This is a long edge member of a small rover's box frame, 1,000 mm from end to end. We need two a year: one at the top left and one, turned over, at the bottom right.

Measure x from its middle. Six uprights butt against its underside at x = ±479.5, -222, -41, 125 and 266. Six cross members butt against its inner face at x = ±487.5, -33, 8, 258 and 333. All are 25 mm square, with an M5 thread 16 mm deep in the end. Covers and side plates lie flat on the top and outer faces, so nothing may stand proud there. They are held by M5 screws whose places will still shift. The wheel plates, centred at x = ±350, push sideways with up to 320 N. Fine dust, outdoors and in.

Cover screws that may still move call for a slot along the whole length, so I take 25 mm T-slot bar in 6063-T6, the size of its neighbours, and saw it to 1,000 mm.

The joints are screwed through the rail into the neighbours' threaded ends: six 5.5 mm holes from the top and six from the outer face. Each has a 9 mm counterbore 8.5 mm deep. The head then bears on the bar's solid core, not on the thin slot lips, and a 5 mm high head stays 3.5 mm below the face. Where an upright and a cross member nearly meet, their holes are 8 mm apart, which leaves 2.5 mm of metal between them.

The longest unbraced stretch sideways is 454 mm, from x = -487.5 to -33. There 320 N at x = -350 gives 31 N m. Over about 1,460 mm³ that is 21 MPa, so the joints settle the bar, not its strength.

The model, in CadQuery:

```python
"""Left rail."""

import cadquery as cq

CLEAR = {2.5: 2.9, 3: 3.4, 4: 4.5, 5: 5.5, 6: 6.6}  # clearance holes
BAR, BEAM = 25, 20
SECTIONS = {BAR: (6.5, 2, 14, 9, 1.6), BEAM: (6, 1.8, 11, 8, 1.4)}
BAR_CORNER, BAR_BORE = 1.5, 4.2
COUNTERBORE = 9
SUNK = {BAR: 8.5, BEAM: 6.5}  # the head bears on the core
FRAME_L = 1000
END_X = FRAME_L / 2
MEMBER_X, MAST_X = END_X - BAR / 2, 333
MEMBER_XS = (-MEMBER_X, -33, 8, 258, MAST_X, MEMBER_X)
POST_INSET = 8  # the end uprights' screws pass those of the end members
POST_XS = (POST_INSET - MEMBER_X, -222, -41, 125, 266, MEMBER_X - POST_INSET)


def t_slot(size, length):
    slot, lip, chamber, core, web = SECTIONS[size]
    half = [(slot / 2, size / 2), (slot / 2, size / 2 - lip), (chamber / 2, size / 2 - lip), (chamber / 2, chamber / 2 + web), (core / 2 - web, core / 2)]
    bar = cq.Workplane("YZ").rect(size, size).extrude(length / 2, both=True).edges("|X").fillet(BAR_CORNER)
    groove = cq.Workplane("YZ").polyline(half[::-1] + [(-u, v) for u, v in half]).close().extrude(length / 2, both=True)
    for angle in range(0, 360, 90):
        bar = bar.cut(groove.rotate((0, 0, 0), (1, 0, 0), angle))
    return bar.cut(cq.Workplane("YZ").circle(BAR_BORE / 2).extrude(length / 2, both=True))


size = BAR
length = FRAME_L

result = (
    t_slot(size, length)
    .copyWorkplane(cq.Workplane("XY", origin=(0, 0, size / 2)))
    .pushPoints([(x, 0) for x in POST_XS])
    .cboreHole(CLEAR[5], COUNTERBORE, SUNK[size])
    .copyWorkplane(cq.Workplane("ZX", origin=(0, size / 2, 0)))
    .pushPoints([(0, x) for x in MEMBER_XS])
    .cboreHole(CLEAR[5], COUNTERBORE, SUNK[size])
)
```
